A conveyor stand has two upright legs, and this part joins them into a stiff frame.
- The legs are steel tubes, 80 mm square with 5 mm corner radii, 1,000 mm apart between centres.
- Two of these parts sit in each stand, 185 and 445 mm above the floor.
- Squaring a pallet stack pushes sideways with 640 N on the conveyor chains that the stand carries, 690 mm above the floor. The feet can tilt, so they hold no moment.
- The hall is dusty and indoors. The stand is painted as a whole.
- 160 are needed a year.

The legs leave 1,000 - 80 = 920 mm between their faces, so that is the length. With tilting feet, each leg puts 320 N × 0.69 m = 221 N m into its joints. A 60 mm square tube with a 2 mm wall has a section modulus of about 8,400 mm³, so even if one tie took all of it the stress would be 26 MPa.

The leg's flat is 70 mm wide. A 60 mm tube leaves 5 mm on each side for the weld, which an 80 mm tube would not.

It is S235 tube, sawn square at both ends, welded in and powder coated with the stand. Welding closes both ends, so a 5 mm hole through one wall, near one end, lets the hot air out.

The part in build123d (millimetres):

```python
"""Stand tie. Its length runs along z from one end; in the stand it lies level with y up, so the vent faces down."""

from build123d import *

STRAND_X = 500
LEG = 80
TIE = 60
STAND_WALL = 2.5
TIE_WALL = 2
VENT_D = 5


def box_tube(side, length, wall=STAND_WALL):
    with BuildPart() as part:
        with BuildSketch():
            RectangleRounded(side, side, 2 * wall)
            RectangleRounded(side - 2 * wall, side - 2 * wall, wall, mode=Mode.SUBTRACT)
        extrude(amount=length)
    return part.part


with BuildPart() as part:
    add(box_tube(TIE, 2 * STRAND_X - LEG, TIE_WALL))
    with BuildSketch(Plane.XZ), Locations((0, TIE)):
        Circle(VENT_D / 2)  # vent for welding
    extrude(amount=TIE, mode=Mode.SUBTRACT)

result = part.part
```
